- Purpose: close the filter chambers of a vane vacuum pump. Depots remove it with hand tools to change felts; the pump must stay clamped meanwhile.
- Datum: shaft axis on the end plate's outer face. That face spans x = ±52, y = -60 to 55.
- Gasket: 2 mm rubber, to be squeezed to 1.6, with lands 4 mm wide round the chambers.
- Felts: two, 4 mm thick, lying on the end plate in the areas |x| = 2 to 48, y = ±31, with 0.3 mm of play all round. Both are cut back to |x| = 7.8 round the middle screw. Clamp each to 3.5 mm along a 2.5 mm rim of its area. The end plate props them at |x|, y = (15, ±14), (36, -17), (37, 2), and in the corner beyond |x| = 34, y = 17.
- Air passes between a 7 mm hole in each felt at (±41, 24) and the felt's outer face.
- M5 heads, 5 mm high, stand at (±28, ±40).
- M4 threads in the 7 mm end plate: (0, 0), (±44, 43), (±44, -46). Graphite lies behind it.
- Load: 0.5 bar on the inlet side. Soap splashes.
- Volume: 3,000 a year.

The cover holds two felts, squeezes a gasket and clears the pump's clamping screws, all with shallow pockets on one side. That suits a die casting in A380, drawn straight out of its tool and painted. The soft gasket needs no machined face.

Stops 1.6 mm high round the five screws set the squeeze, so a depot can't crush the gasket. The middle screw holds the web between the chambers, far from the outer four.

Each chamber has a ledge 1.9 mm deep. With the 1.6 mm gap that clamps the felt's rim to 3.5 mm. Inside the ledge it is 4.5 mm deep, so air spreads over the felt. Four pegs press the felt against the end plate's props, and a fifth presses it beside its hole.

The remaining 2.5 mm roof sees about 0.44 x 0.05 x 41² / 2.5² = 6 MPa at half a bar, little for this alloy.

Pockets leave 1.1 mm above the M5 heads. Screw seats 2.4 mm above the joint face let a 10 mm screw reach 6 mm into the end plate, short of the graphite.

The part in FreeCAD (millimetres):

```python
"""Head cover. Comes off on its own screws for a change of felts, and leaves the pump clamped.

The origin is on the shaft axis in the cover's joint face, 1.6 outside the end plate's outer face; z points away from the pump.
"""

import math

import FreeCAD as App
import Part
from FreeCAD import Vector

BLOCK_W = 104
BLOCK_TOP = 55
BLOCK_R = 5
HEAD_LOW = -60
HEAD_R = 8
BODY_W = 72
COVER_T = 7
PORT_X = 41
PASSAGE_Y = 24
GASKET_GAP = 1.6
STOP_D = 8
COVER_SCREWS, SCREW_SEAT = [(0, 0), *[(x, y) for x in (-44, 44) for y in (-46, 43)]], 2.4  # the middle one takes the gasket's push off the end plate
LAND = 4
CHAMBER_Y = 31
CHAMBER_H = 4.5
FELT_T, FELT_SQUEEZE, FELT_RIM, PEGS = 4, 0.5, 2.5, [(15, 14), (15, -14), (36, -17), (37, 2)]
UP = Vector(0, 0, 1)


def rounded(corners, z, inset=0):
    """A wire at z through corners (x, y, radius), counter-clockwise, moved inwards by inset."""
    points = [Vector(x, y, z) for x, y, r in corners]
    arcs = []
    for i, (x, y, r) in enumerate(corners):
        before = (points[i] - points[i - 1]).normalize()
        after = (points[(i + 1) % len(points)] - points[i]).normalize()
        half = before.getAngle(after) / 2
        # outer corners tighten as the wire moves inwards, inner ones widen
        r += -inset if before.cross(after).z > 0 else inset
        corner = points[i] + (UP.cross(before) + UP.cross(after)) * (inset / (1 + before.dot(after)))
        middle = corner + (after - before).normalize() * (r / math.cos(half) - r)
        reach = r * math.tan(half)
        arcs.append((corner - before * reach, middle, corner + after * reach))
    edges = []
    for arc, following in zip(arcs, arcs[1:] + arcs[:1]):
        edges.append(Part.Arc(*arc).toShape())
        edges.append(Part.LineSegment(arc[2], following[0]).toShape())
    return Part.Wire(edges)


def drafted(corners, z0, z1, angle):
    """The outline at z0, extruded to z1 and narrowing by the draft angle."""
    inset = (z1 - z0) * math.tan(math.radians(angle))
    return Part.makeLoft([rounded(corners, z0), rounded(corners, z1, inset)], True, True)


def fillet_at(shape, z, radius):
    """The shape with all its edges at height z filleted."""
    return shape.makeFillet(radius, [e for e in shape.Edges if abs(e.CenterOfMass.z - z) < 0.01])


def head_outline():
    half = [(BLOCK_W / 2, HEAD_LOW, HEAD_R), (BLOCK_W / 2, BLOCK_TOP, BLOCK_R)]
    return half + [(-x, y, r) for x, y, r in reversed(half)]


def chamber(inset=0):
    """The exhaust chamber."""
    near, far, y, boss = LAND / 2 + inset, BLOCK_W / 2 - LAND - inset, CHAMBER_Y - inset, 7.5 + inset
    return [(near, -y, 3), (far, -y, 3), (far, y, 3), (near, y, 3), (near, boss + 3, 3), (boss, boss - 4, 5), (boss, 4 - boss, 5), (near, -boss - 3, 3)]


def screw_rooms(width):
    """Above and below the chambers, where the head screws lie."""
    spans = ((CHAMBER_Y + LAND, BLOCK_TOP - LAND), (HEAD_LOW + LAND, -CHAMBER_Y - LAND))
    return [[(-width / 2, low, 3), (width / 2, low, 3), (width / 2, high, 3), (-width / 2, high, 3)] for low, high in spans]


def screw_pockets(width, mouth, floor):
    return [fillet_at(drafted(room, mouth, floor, 5), floor, 0.8) for room in screw_rooms(width)]


ledge = FELT_T - FELT_SQUEEZE - GASKET_GAP
upper = fillet_at(drafted(chamber(FELT_RIM), ledge, CHAMBER_H, 6), CHAMBER_H, 0.8)
room = drafted(chamber(), 0, ledge, 6).fuse(upper).removeSplitter()
room = room.cut([
    Part.makeCone(1.9, 2.2, CHAMBER_H - ledge, Vector(x, y, ledge))
    for x, y in (*PEGS, (PORT_X - 5, PASSAGE_Y - 5))  # pegs press the felt
])

cover = fillet_at(drafted(head_outline(), 0, COVER_T, 2), COVER_T, 2)
cover = cover.cut([room, room.mirror(Vector(0, 0, 0), Vector(1, 0, 0)), *screw_pockets(BODY_W, 0, CHAMBER_H)])

stops = []
holes = []
for x, y in COVER_SCREWS:
    stops.append(Part.makeCone(STOP_D / 2 - 0.15, STOP_D / 2, GASKET_GAP, Vector(x, y, -GASKET_GAP)))
    holes.append(Part.makeCone(2.5, 2.3, GASKET_GAP, Vector(x, y, -GASKET_GAP)))
    holes.append(Part.makeCone(2.3, 2.55, SCREW_SEAT, Vector(x, y, 0)))
    holes.append(Part.makeCone(4.5, 4.9, COVER_T - SCREW_SEAT, Vector(x, y, SCREW_SEAT)))
cover = cover.multiFuse(stops).removeSplitter()

result = cover.cut(holes).removeSplitter()
Part.show(result)
```
